- Three of these support the equipment deck of a tracked carrier; the middle one is loaded most.
- It spans between two steel side walls, inner faces 1048 mm apart.
- On top lies the deck, 8 mm thick, with 9 mm holes at 245 and 500 mm either side of the centre line. M8 × 16 screws come from above, and nobody can hold a nut below.
- Hydraulic hoses cross under the front bearer; their tops are 54 mm below the deck's underside.
- Load on the middle one: about 90 kg of deck and equipment, jolted at 3 g, so 2.7 kN spread along it.
- Damp, with some oil.
- 180 a year.

The span needs depth, but the hoses leave only 54 mm. A 50 × 50 × 8 mm steel angle fits, with 4 mm to spare. It is S235, sawn to 1048 mm and welded to the walls at both ends.

Treated as simply supported, 2.7 kN spread over 1048 mm bends it with 354 N m. The section modulus is about 4800 mm³, so the stress is 74 MPa, about a third of yield.

One leg lies flat under the deck and takes four tapped M8 holes on its middle line. The screws pass 8 mm of deck and fill the leg's 8 mm of thread, so no nuts are needed. The other leg hangs down and gives the stiffness. Angle needs only a saw cut and four holes, where a folded channel would need a blank and bends.

The model, in CadQuery:

```python
"""Deck bearer. Angle between the side walls, with the deck's threads in one leg.
Drawn upside down: z = 0 lies against the deck's underside and z points down; x runs across the carrier from its centre line."""

import cadquery as cq

FENDER_Y = 524
BEARER_W = 50
BEARER_T = 8
BEARER_BOLTS = (-500, -245, 245, 500)

bearer = (
    cq.Workplane("YZ")
    .polyline([(0, 0), (BEARER_W, 0), (BEARER_W, BEARER_T), (BEARER_T, BEARER_T), (BEARER_T, BEARER_W), (0, BEARER_W)])
    .close()
    .extrude(FENDER_Y, both=True)
)
bolts = (
    cq.Workplane("XY")
    .pushPoints([(y, BEARER_W / 2) for y in BEARER_BOLTS])
    .circle(8 / 2)
    .extrude(BEARER_T)
)

result = bearer.cut(bolts)
```
